- Keeps dust and drips off a motor's encoder, and carries its cable receptacle.
- Datum: sealing face z = 0, rearward positive, y up from the shaft axis.
- Seals through a flat gasket on a machined face 106 mm across, with M4 threads on a 95 mm circle at 45°.
- Inside: a ring 79 mm across up to z = 12, and wires looping to z = 27, up to 36 mm from the axis.
- Receptacle: faces up, centred at z = 15.2, flange 25 mm square, four M3 on an 18 mm square. Its 12 mm body reaches 6.5 mm below the flange, which stands 17 mm high with its shell. The top may reach y = 70.
- Brackets stand 49 mm to either side; a fan guard begins at z = 44. Cooling air flows past.
- Annual quantity 3,000; surroundings up to 100 °C.

A closed cup with a flat seat on its side is a natural die casting. In A380 it needs milling only at the sealing face and the seat.

The cup is 86 mm across and 32 mm deep with a 2.5 mm wall. That leaves about 0.7 mm round the ring and 2.5 mm behind the wire loop. Its sides taper by 2° to leave the die, and the closed end is rounded by 4 mm.

A 3 mm flange, 91 mm across, spreads the gasket pressure. Four ears of 11 mm carry the screws, so the flange between them stays clear of the side brackets.

The receptacle's seat lies at y = 46. At the four M3 holes the metal is over 6 mm thick, so they can stay blind and need no seal of their own. With its gasket, the receptacle ends near y = 64. A 13 mm hole passes the 12 mm body.

The model, in CadQuery:

```python
"""Encoder cover. z = 0 is the sealing face, +y the top."""

from math import cos, radians, sin, tan
import cadquery as cq

HOUSING_X, HOUSING_L = -12, 222
REAR_X = HOUSING_X - HOUSING_L
STOCK = 0.5
DRAFT_OUT, DRAFT_IN = 1.5, 3
BRACKET_T = 12
BACK_X = REAR_X - BRACKET_T
COVER_D, COVER_L, COVER_WALL, COVER_FLANGE_D, COVER_FLANGE_T = 86, 32, 2.5, 91, 3
COVER_PCD, COVER_EAR_D, COVER_EDGE = 95, 11, 4
SEAT_H, SEAT_W, SIGNAL_X = 46, 28, -262
SIGNAL_HOLE, SIGNAL_THREAD, SIGNAL_DRILL = 13, 4.2, 5
GASKET_GAP = 0.8
COVER_X = BACK_X - GASKET_GAP
SIGNAL_PLUG = (25, 2, 18, 15.5, 15, 12, 4, 1)  # CM10
CLEAR = {3: 3.4, 4: 4.5, 5: 5.5, 6: 6.6}


def polar(radius, angle):
    return radius * cos(radians(angle)), radius * sin(radians(angle))


def circle_of(diameter, angles=(45, 135, 225, 315)):
    return [polar(diameter / 2, a) for a in angles]


def square_of(pitch):
    return [(sx * pitch / 2, sy * pitch / 2) for sx, sy in ((1, 1), (-1, 1), (-1, -1), (1, -1))]


def lean(depth, angle):
    return depth * tan(radians(angle))


def drilled(diameter, depth, thread, thread_depth):
    """A blind hole below z = 0, with the drill's point and the thread at its full size."""
    mouth = [(thread / 2, 0), (thread / 2, -thread_depth), (diameter / 2, -thread_depth)]
    return (
        cq.Workplane("XZ")
        .polyline([(0, 0), *mouth, (diameter / 2, -depth), (0, -depth - lean(diameter / 2, 20))])
        .close()
        .revolve(360, (0, 0, 0), (0, 1, 0))
    )


def cover_outline():
    return (
        cq.Sketch()
        .circle(COVER_FLANGE_D / 2)
        .push(circle_of(COVER_PCD))
        .circle(COVER_EAR_D / 2)
        .reset()
        .clean()
    )


SIGNAL_Z = COVER_X - SIGNAL_X


def cover_casting():
    """The cover as it leaves the die, which parts at its sealing face."""
    s, inside = STOCK, COVER_D / 2 - COVER_WALL
    base = cq.Workplane("XY", origin=(0, 0, -s))
    room = (
        base.circle(inside + 0.1)
        .extrude(COVER_L - COVER_WALL + s, taper=2)
        .faces(">Z")
        .edges()
        .fillet(COVER_EDGE - COVER_WALL)
    )
    body = (
        cq.Workplane("XY", origin=(0, 0, -s))
        .circle(COVER_D / 2 + 0.1)
        .extrude(COVER_L + s, taper=2)
        .faces(">Z")
        .edges()
        .fillet(COVER_EDGE)
    )
    flange = (
        cq.Workplane("XY", origin=(0, 0, -s))
        .placeSketch(cover_outline())
        .extrude(COVER_FLANGE_T + s, taper=DRAFT_IN)
    )
    pad = (
        cq.Workplane("XY", origin=(0, SEAT_H + 1.2 - 16 / 2, -s))
        .placeSketch(cq.Sketch().rect(SEAT_W + 1.5, 16).vertices().fillet(2).reset())
        .extrude(COVER_L - 3 + s, taper=DRAFT_OUT)
    )
    return body.union(flange).union(pad).cut(room)


casting, screw_hole = cover_casting(), drilled(2.5, SIGNAL_DRILL, 3, SIGNAL_THREAD)

# the sealing face and the plug's seat are machined flat
machined = cq.Workplane("XY").box(2 * SEAT_H, 2 * SEAT_H, COVER_L + 1, centered=(True, True, False))
ear_holes = (
    cq.Workplane("XY", origin=(0, 0, -1))
    .pushPoints(circle_of(COVER_PCD))
    .circle(CLEAR[4] / 2)
    .extrude(COVER_L + 2)
)
signal_hole = (
    cq.Workplane("ZX", origin=(0, SEAT_H, 0))
    .moveTo(SIGNAL_Z, 0)
    .circle(SIGNAL_HOLE / 2)
    .extrude(-10)
)
screw_holes = (
    cq.Workplane("ZX", origin=(0, SEAT_H, 0))
    .pushPoints([(SIGNAL_Z + z, x) for x, z in square_of(SIGNAL_PLUG[2])])
    .eachpoint(lambda loc: screw_hole.val().moved(loc), True)
)

cover = casting.intersect(machined).cut(ear_holes).cut(signal_hole).cut(screw_holes)

result = cover
```
